- Passes the closing force of an actuator rod, up to 260 N, to two stacked metal diaphragms, and rises again with them.
- Datum: underside of the bonnet that guides it, positive upwards.
- Guide bore: 8.00 mm, from 0.7 to 12 mm; above that a 5.5 mm bore.
- Diaphragms: the middle of their top is at 0.70 mm open and 0.16 mm shut. They are 0.2 mm thick together and close on a seat ring of 5.4 mm.
- Rod: 4.42 mm across, its end at 13.70 mm open and 13.16 mm shut.
- The sheets must bend gently, one million times. Length errors change the stroke directly.
- Dry side of the valve, with a film of grease allowed. It should not be possible to fit it wrongly unseen.
- 5,000 a year.

The neighbours fix the length at 13.0 mm. What is left to choose is how it touches the sheets and how it is guided.

The lower face is a crown of 36 mm radius, polished, so the sheets roll onto it instead of folding at an edge. It runs out to a 0.2 mm edge radius. A faced spot 1 mm across in its middle gives a definite point for gauging the length.

The head is 7.92 mm across and 10 mm long, longer than it is wide, so it runs straight in the guide. When open it still stands 1.3 mm below the end of the bore.

A 4.42 mm tail reaches into the 5.5 mm bore to meet the rod. Fitted upside down, the tail would stick out 0.9 mm under the bonnet, which is easily seen. The tail's end carries 260 / 12.7 = 20 MPa, so turned 316 is ample.

CAD program (FreeCAD, mm):

```python
"""Button. Heights are from the faced spot on its lower face, 0.70 mm above the brief's datum open and 0.16 mm shut."""

import FreeCAD as App
import Part
from FreeCAD import Vector
from math import sqrt

EDGE = 0.2
GUIDE_D, BUTTON_H, BUTTON_HEAD, BUTTON_R, BUTTON_CROWN = 8, 13, 10, 0.5, 36
BUTTON_EDGE_R = 0.2  # the crown runs on past where the diaphragms leave it, also on a bedded seat
BUTTON_FLAT = 1  # the faced spot on the crown, from which its length is gauged
PLAY = 0.08
ROD_BORE = 4.5
ROD_D = ROD_BORE - PLAY


def rims(piece, *corners):
    """The round edges about z at the corners (diameter, height)."""
    return [edge for edge in piece.Edges if isinstance(edge.Curve, Part.Circle) for d, z in corners
            if abs(2 * edge.Curve.Radius - d) < 1e-3 and (edge.Curve.Center - Vector(0, 0, z)).Length < 1e-3]


d = GUIDE_D - PLAY
crown_z = sqrt(BUTTON_CROWN ** 2 - BUTTON_FLAT ** 2 / 4)
rise = crown_z - sqrt(BUTTON_CROWN ** 2 - d ** 2 / 4)

# the crown that the diaphragms roll on
middle = (BUTTON_FLAT + d) / 4
crown = Part.Arc(Vector(BUTTON_FLAT / 2, 0, 0),
                 Vector(middle, 0, crown_z - sqrt(BUTTON_CROWN ** 2 - middle ** 2)),
                 Vector(d / 2, 0, rise)).toShape()
corners = [(d, rise), (d, BUTTON_HEAD), (ROD_D, BUTTON_HEAD), (ROD_D, BUTTON_H), (0, BUTTON_H), (0, 0),
           (BUTTON_FLAT, 0)]
outline = Part.makePolygon([Vector(diameter / 2, 0, z) for diameter, z in corners])
section = Part.Face(Part.Wire([crown] + outline.Edges))

button = section.revolve(Vector(0, 0, 0), Vector(0, 0, 1), 360)  # with its tail it fits the bonnet one way up only
button = button.makeFillet(BUTTON_EDGE_R, rims(button, (d, rise)))
button = button.makeFillet(BUTTON_R, rims(button, (d, BUTTON_HEAD)))
button = button.makeChamfer(EDGE, rims(button, (ROD_D, BUTTON_H)))

result = button
Part.show(result)
```
